The piece turns a gearmotor's rotation into the stroke of a brass nut in a small retract. Distances run forward from the gearbox's front face, in mm.
- Motor shaft: Ø2.5 with two flats 2 apart, reaching 3.3 forward. It gives up to 0.11 N·m and must carry neither thrust nor side load.
- Guide bushes, Ø4 bore: from 0 to 2 and from 11.9 to 13.9.
- Between them, against walls at 2 and 11.9: two thrust bearings, Ø4 bore and 4 thick, and two disc springs, Ø4.2 bore and 0.55 thick as fitted. They pass thrust both ways.
- Nut: 6.4 long, its centre travelling from 20.5 to 39.5 in 38 turns. It must not run back under load.
- Thrust up to 500 N either way.
- Free length ahead: 50.
- Greased; 1,500 a year.

38 turns over 19 mm means a 0.5 mm pitch, and M3 × 0.5 has it as standard. Its lead angle is only 3.4°, so a greased thread holds by itself. On the 2.39 mm core, 500 N is 112 MPa, easy for C45 steel.

I turn thread, journals and collar as one piece, so they run true and no joint carries thrust. The journals are 3.97 mm in 4 mm bushes. The collar takes what the walls leave: 9.9 − 2 × 4.55 = 0.8 mm. At 5.6 mm across it gives the springs' inner edges a seat.

The rear end is drilled and broached to the shaft's shape with 0.1 mm of play, and stops 0.5 mm short of the gearbox. It slides there, so only torque passes. The piece is 46.3 mm long, and its thread runs past the nut at both ends of travel. It is blackened.

The model, in CadQuery:

```python
"""Lead screw. It slides on the gearmotor's flats, so neither thrust nor side load reaches the gears. Origin: its tip."""

import cadquery as cq

LENGTH = 73.6
LEAD_IN = 0.3
NOSE_L, TUBE_L, CAP_L = 15, 15.4, 8.6
ROCK_X = 70.8
NOSE_WALL = 1
LEAD_D = 3
LEAD_TIP = 33.9
JOURNAL_D, JOURNAL_PLAY, COLLAR_D, COLLAR_T, SCREW_END_GAP = 4, 0.03, 5.6, 0.8, 0.5
DRIVE_HOLE_L, DRIVE_DRILLED_L = 3.3, 4.6
GUIDE_L = 2
THRUST_W = 4
DISC_FITTED = 0.55
SHAFT_D = 2.5
SHAFT_FLATS = 2
COUPLING_PLAY = 0.1
CAP_AT = LENGTH - ROCK_X - CAP_L
TUBE_AT = CAP_AT - TUBE_L
NOSE_AT = TUBE_AT - NOSE_L
BOSS_L = GUIDE_L - NOSE_WALL
BOSS_AT = NOSE_AT - BOSS_L
COLLAR_AT = NOSE_AT + NOSE_WALL + THRUST_W + DISC_FITTED
BULKHEAD_AT = COLLAR_AT + COLLAR_T + DISC_FITTED + THRUST_W
GEARBOX_AT = BULKHEAD_AT + GUIDE_L
LEAD_AT = NOSE_AT - LEAD_TIP
LEAD_L = GEARBOX_AT - SCREW_END_GAP - LEAD_AT
JOURNAL_Z, COLLAR_Z = BOSS_AT - LEAD_IN - LEAD_AT, COLLAR_AT - LEAD_AT  # from the screw's tip


def turned(profile):
    """Round piece from (diameter, z) pairs, revolved about z."""
    points = [(d / 2, z) for d, z in profile]
    return cq.Workplane("XZ").polyline(points).close().revolve(360, (0, 0), (0, 1))


def shaft_section(play=0):
    """The gearmotor's shaft with its two flats, which look along x."""
    return cq.Sketch().circle((SHAFT_D + play) / 2).rect(SHAFT_FLATS + play, 2 * SHAFT_D, mode="i")


def screw_profile():
    """From the tip over the thread, the front journal and the collar to the driven end."""
    journal = JOURNAL_D - JOURNAL_PLAY
    return [(LEAD_D - 2 * LEAD_IN, 0), (LEAD_D, LEAD_IN), (LEAD_D, JOURNAL_Z - (journal - LEAD_D) / 2), (journal, JOURNAL_Z), (journal, COLLAR_Z), (COLLAR_D, COLLAR_Z),
            (COLLAR_D, COLLAR_Z + COLLAR_T), (journal, COLLAR_Z + COLLAR_T), (journal, LEAD_L - LEAD_IN), (journal - 2 * LEAD_IN, LEAD_L)]


core, mouth = SHAFT_FLATS + COUPLING_PLAY, SHAFT_FLATS + COUPLING_PLAY + 2 * LEAD_IN
screw = turned([(0, 0), *screw_profile(), (mouth, LEAD_L), (core, LEAD_L - LEAD_IN),
                (core, LEAD_L - DRIVE_DRILLED_L), (0, LEAD_L - DRIVE_DRILLED_L - 0.3 * core)])
drive_hole = (
    cq.Workplane("XY", origin=(0, 0, LEAD_L))
    .placeSketch(shaft_section(COUPLING_PLAY))
    .extrude(-DRIVE_HOLE_L)
)

result = screw.cut(drive_hole)
```
